- Closes one end of a pool robot's hull; carries running gear and handle. Datum: hull middle plane, X travel, Y up from axles, Z outward.
- Middle shell ends at Z 115; corners (±113, −30), (±113, 30) R12, (±170, 98) R46, (±85, 246) R42. Screws, 4.2 mm: (±120, 64).
- Motor unit: 4.2 mm screws at (±33, 64), (±33, 114); 18 mm shaft nose at (0, 88).
- Side plate: 8.6 mm bosses at (±88, 5), (±88, 90), seated at Z 177.
- Track starts at Z 161.5. Tension pins: 11 mm spigots at (±66, 60), 24 settings.
- Handle slider: neck 26 x 13.6 mm, travel 80 mm at Y 165, lifting up to 183 N. Its sprung latch moves 7 mm on screws at (±30, 186).
- Filter lid: rim at Y −12; bolt 14 x 4 mm at Y −23.
- Outside drain flap: screws at Y 23, X −40, 0, 40.
- Trim floats: a foam block inside each flank of the hull, to be stopped at Z 120, near (±150, 110).
- Sun, chlorinated water. 6,000 a year.

Many neighbours meet here, so one moulding should locate them all. ASA stands sun and pool water; the wall is 3 mm.

The end is domed to Z 140, and a raised panel brings the mounting face to Z 158, 3.5 mm short of the track. Screw heads of 3.5 mm would leave no room there, so they sit in wells 4 mm deep. Four posts rise to Z 177 with funnels that lead the side plate's bosses in.

The edge starts at Z 108 and overlaps the middle shell by 7 mm. A bead, 4 mm proud, stiffens this lap.

The slot is 106 mm long: 80 mm of travel plus the 26 mm neck. A raised frame behind it, closed by the latch and its cover, keeps pump suction from drawing water through. Rings of 24 small notches hold the tension pins. Ten drain slots lie under the flap, with bars of 3 mm between them to support the rubber.

The model, in CadQuery:

```python
"""Shell end."""

import math
import cadquery as cq

WALL = 3
SOLE, CROWN, WAIST = -30, 246, 113  # underside, top and half length of the hull between the brushes
HULL_SIDE = [(WAIST, -60, 0), (WAIST, 30, 12), (170, 98, 46), (85, CROWN, 42)]
PANEL_SIDE = [(WAIST, -60, 0), (WAIST, 30, 12), (148, 71.8, 7), (71, 207, 16)]
BEAD_IN, SHELL_END, BEAD_OUT, BEAD_PROUD = 108, 115, 118, 4
DOME_FACE, DOME_R, PANEL_FACE, PANEL_R = 140, 19, 158, 5
PANEL_BACK = PANEL_FACE - WALL
SHELL_SCREWS = [(-120, 64), (120, 64)]
SCREW_SEAT = PANEL_FACE - 4  # floor of the wells that keep screw heads clear of the track
PANEL_MARK = (0, 135)
SLOT_Y, SLOT_LENGTH, SLOT_WIDTH, SLOT_FLOOR = 165, 106, 14, 156.8
SLOT_BACK = SLOT_FLOOR - WALL
NOTCH_HALF = 17
NOTCH_FLOOR = 180
BUTTON_TOP = 206
LATCH_BACK, LATCH_FRONT, LATCH_GUIDES = 133.7, 136.7, [(-30, 186), (30, 186)]
PLATE_POSTS, POST_SEAT, PLATE_BOSS_D = [(sx * 88, y) for sx in (-1, 1) for y in (5, 90)], 177, 8.6  # each side plate is screwed to four posts of the shell from inside
PULLEY_Y = 88
ROLLER_PIN = (66, 60)
PIN_SPIGOT_D = 11
CLICKS = 24
BOX_MOUNTS = [(sx * 33, y) for sx in (-1, 1) for y in (64, 114)]
HOUSING_NOSE_D = 18
LEDGE_X, LEDGE_END, LEDGE_Y, LEDGE_TIP, LEDGE_DRAFT = 101.5, 148, -12.5, 1.6, 0.55  # the rim of the lid seats on this ledge, which shuts in the cord of the bag
INLET_WIDE = 22
INLET_LONG = 110
FLAP_ROOT = -20
FLAP_SCREWS = (-40, 0, 40)
BOLT_HALF, BOLT_LOW, BOLT_HIGH = 7, -24.6, -20.8
DRAIN_Y, DRAIN_SLOTS, DRAIN_BAR = 3, 10, 3
TRIM_HALF = 120
PILOT = {2.9: 2.3, 3.5: 2.8}  # cored holes for thread-forming screws


def tan(degrees):
    return math.tan(math.radians(degrees))


def both_sides(half):
    """The corners of an outline that is symmetric about Y, from those of its right half."""
    return [*half, *[(-x, y, r) for x, y, r in reversed(half)]]


def rect(wide, high, r=0, at=(0, 0)):
    return [(at[0] + sx * wide / 2, at[1] + sy * high / 2, r) for sx, sy in ((1, -1), (1, 1), (-1, 1), (-1, -1))]


def oval(wide, high, at=(0, 0)):
    return rect(wide, high, min(wide, high) / 2, at)


def outline(corners, inset=0, z=0):
    """A wire from its counterclockwise corners (x, y, radius), with every side moved inward by inset."""
    spots = [cq.Vector(x, y, z) for x, y, _ in corners]
    turns = []
    for k, (_, _, r) in enumerate(corners):
        a = (spots[k] - spots[k - 1]).normalized()
        b = (spots[(k + 1) % len(spots)] - spots[k]).normalized()
        spot = spots[k] + cq.Vector(-a.y - b.y, a.x + b.x, 0) * (inset / (1 + a.dot(b)))
        if not r:
            turns.append((spot, None, spot))
            continue
        bend = math.atan2(a.cross(b).z, a.dot(b))
        r = max(r - inset * math.copysign(1, bend), 0.2)
        leg = r * math.tan(abs(bend) / 2)
        middle = spot + (b - a).normalized() * (r / math.cos(bend / 2) - r)
        turns.append((spot - a * leg, middle, spot + b * leg))
    edges = []
    for (start, middle, end), following in zip(turns, turns[1:] + turns[:1]):
        if middle is not None:
            edges.append(cq.Edge.makeThreePointArc(start, middle, end))
        if (following[0] - end).Length > 1e-6:
            edges.append(cq.Edge.makeLine(end, following[0]))
    return cq.Wire.assembleEdges(edges)


def tapered(corners, z0, z1, draft=1, inset=0, edge=0):
    """The outline drawn out from z0 to z1 with draft; edge rounds its top."""
    near, far = outline(corners, inset, z0), outline(corners, inset + abs(z1 - z0) * tan(draft), z1)
    solid = cq.Workplane(obj=cq.Solid.makeLoft([near, far], True))
    return solid.faces(">Z").edges().fillet(edge) if edge > 0 else solid


def peg(d, z0, z1, spots=((0, 0),), draft=0.5):
    """Round bosses or core pins, d across at z0 and drafted toward z1."""
    high = abs(z1 - z0)
    cone = cq.Solid.makeCone(d / 2, d / 2 - high * tan(draft), high, cq.Vector(0, 0, z0), cq.Vector(0, 0, z1 - z0))
    return cq.Workplane("XY").pushPoints(spots).eachpoint(lambda loc: cone.moved(loc), True)


def rod(d, z0, z1, spots):
    return cq.Workplane("XY", origin=(0, 0, z0)).pushPoints(spots).circle(d / 2).extrude(z1 - z0)


def brick(x0, x1, y0, y1, z0, z1):
    return cq.Workplane("XY").box(x1 - x0, y1 - y0, z1 - z0, centered=False).translate((x0, y0, z0))


HULL, PANEL = both_sides(HULL_SIDE), both_sides(PANEL_SIDE)
SLOT_BOX = rect(SLOT_LENGTH + 7, 23, 2, (0, SLOT_Y))
LEDGE_SEAM = LEDGE_Y + SHELL_END * tan(LEDGE_DRAFT)  # the underside of the ledge rises from the middle and from each end to the seam of the shell
LEDGE_END_Y = LEDGE_SEAM - (PANEL_BACK + 1 - SHELL_END) * tan(LEDGE_DRAFT)
ROLLER_PINS = [(sx * ROLLER_PIN[0], ROLLER_PIN[1]) for sx in (-1, 1)]


def ledge(z0, z1, low):
    """A drafted band across the hull, on the rim of the lid."""
    root = LEDGE_TIP + 2 * abs(z1 - z0) * tan(LEDGE_DRAFT)
    return tapered(rect(300, root, 0, (0, low + root / 2)), z0, z1, LEDGE_DRAFT)


def clicks(z):
    """The ring of small teeth by which a roller pin is set."""
    tooth = (
        cq.Workplane("YZ", origin=(7.5, 0, z))
        .polyline([(-0.7, 0), (0, -0.5), (0.7, 0), (0.7, 0.1), (-0.7, 0.1)])
        .close()
        .extrude(4)
    )
    return cq.Workplane("XY").newObject(
        [tooth.rotate((0, 0, 0), (0, 0, 1), 360 * k / CLICKS).val() for k in range(CLICKS)]
    )


def end_form(inset):
    """A shell end without its bead, as a solid: the domed end and the raised panel with the latch notch."""
    dome = tapered(HULL, BEAD_IN - inset, DOME_FACE - inset, 2, inset - 0.1, DOME_R - inset)
    panel = tapered(PANEL, BEAD_IN - inset, PANEL_FACE - inset, 2, inset - 0.3, PANEL_R - inset)
    notch = tapered(rect(2 * NOTCH_HALF, 60, 0, (0, NOTCH_FLOOR + 30)), DOME_FACE - inset, PANEL_FACE + 1, -1, -inset)
    wells = peg(9.5 + 2 * min(inset, 2.5), SCREW_SEAT - min(inset, 2.5), PANEL_FACE + 1, SHELL_SCREWS + BOX_MOUNTS, -3)
    posts = peg(16.4 - 2 * inset, PANEL_FACE - 5, POST_SEAT - inset, PLATE_POSTS, 1)
    return dome.union(panel.cut(notch).cut(wells)).union(posts)


def make_shell_end():
    mid_wall = end_form(WALL / 2)
    under_end = brick(-200, 200, -60, 0, -10, 70).rotate((0, 0, 0), (1, 0, 0), -2).translate((0, SOLE + 0.4, BEAD_IN))
    end = (
        end_form(0)
        .union(tapered(HULL, BEAD_IN, BEAD_OUT, 2, -BEAD_PROUD, 3))
        .cut(end_form(WALL))
        .cut(tapered(HULL, SHELL_END, BEAD_IN - 1, -2, -0.3))
        .cut(under_end)
    )

    # with latch and cover it shuts the slot off from the suction
    end = end.union(tapered(SLOT_BOX, PANEL_BACK + 1, LATCH_FRONT + 0.3, 0.6, -2.6).cut(tapered(SLOT_BOX, SLOT_BACK, LATCH_FRONT, -0.6)))
    end = end.union(peg(7.3, PANEL_BACK + 1, LATCH_BACK - 0.3, LATCH_GUIDES))
    for at in LATCH_GUIDES:
        end = end.union(tapered(rect(23, 2, 0, at), PANEL_BACK + 1, LATCH_FRONT + 0.6, 0.6))
    end = end.union(tapered(rect(7.4, WALL, 0, (0, NOTCH_FLOOR - WALL / 2)), DOME_FACE - 1, LATCH_BACK - 4.5))  # spring seat
    end = end.union(
        ledge(PANEL_BACK + 1, SHELL_END, LEDGE_END_Y)
        .intersect(mid_wall)
        .cut(tapered(rect(2 * LEDGE_X, 99), LEDGE_END, SHELL_END - 1, -0.6))
    )
    for s in (-1, 1):  # they stop the trim floats
        end = end.union(tapered(rect(40, 1.8, 0, (s * 150, 110)), DOME_FACE, TRIM_HALF, 0.6).intersect(mid_wall))

    # the drain behind the side plate
    flap_screws = [(x, DRAIN_Y - FLAP_ROOT) for x in FLAP_SCREWS]
    pitch = (INLET_LONG + DRAIN_BAR) / DRAIN_SLOTS
    drain = (
        cq.Workplane("XY", origin=(0, DRAIN_Y, PANEL_BACK - 1))
        .rarray(pitch, 1, DRAIN_SLOTS, 1)
        .rect(pitch - DRAIN_BAR, INLET_WIDE)
        .extrude(WALL + 2)
        .edges("|Z")
        .fillet(1)
    )
    end = (
        end.union(peg(6.4, PANEL_FACE - 2, PANEL_FACE - 7, flap_screws))
        .cut(rod(PILOT[2.9], PANEL_FACE - 8, PANEL_FACE + 1, flap_screws))
        .cut(drain)
    )

    end = (
        end.cut(tapered(oval(SLOT_LENGTH + 20, SLOT_WIDTH + 18, (0, SLOT_Y)), PANEL_FACE + 0.1, SLOT_FLOOR, 40))
        .cut(tapered(oval(SLOT_LENGTH, SLOT_WIDTH, (0, SLOT_Y)), SLOT_BACK - 1, PANEL_FACE + 1, -0.6))
        .cut(brick(-NOTCH_HALF + 0.2, NOTCH_HALF - 0.2, NOTCH_FLOOR + 0.2, BUTTON_TOP + 1, DOME_FACE - WALL - 1, DOME_FACE + 0.1))
        .cut(peg(PILOT[3.5], LATCH_BACK - 1, PANEL_BACK, LATCH_GUIDES))
        .cut(rod(4.6, 148, PANEL_FACE, SHELL_SCREWS + BOX_MOUNTS))
    )

    # a funnel leads the boss of the side plate to its seat
    funnel = (
        cq.Workplane("XZ")
        .polyline([
            (PLATE_BOSS_D / 2 + 0.2, POST_SEAT),
            (7.7, POST_SEAT),
            (7.6, POST_SEAT + 2.5),
            (PLATE_BOSS_D / 2 + 1.2, POST_SEAT + 2.5),
            (PLATE_BOSS_D / 2 + 0.25, POST_SEAT + 1.5),
        ])
        .close()
        .revolve(360, (0, 0, 0), (0, 1, 0))
    )
    for x, y in PLATE_POSTS:
        end = end.union(funnel.translate((x, y, 0)))
    end = end.cut(rod(4.8, POST_SEAT - WALL - 1, POST_SEAT + 1, PLATE_POSTS))

    end = end.cut(rod(PIN_SPIGOT_D + 0.3, PANEL_BACK - 1, PANEL_FACE + 1, ROLLER_PINS))
    teeth = clicks(PANEL_FACE)
    for x, y in ROLLER_PINS:
        end = end.cut(teeth.translate((x, y, 0)))

    return (
        end.cut(peg(HOUSING_NOSE_D + 0.9, PANEL_BACK - 1, PANEL_FACE + 1, [(0, PULLEY_Y)], 2))
        .cut(peg(8, PANEL_FACE + 0.1, PANEL_FACE - 0.4, [PANEL_MARK], 30))
        .cut(brick(-BOLT_HALF - 1, BOLT_HALF + 1, BOLT_LOW - 0.3, BOLT_HIGH + 0.7, PANEL_BACK - 1, PANEL_FACE + 1))  # window for the lid catch
    )


result = make_shell_end()
```
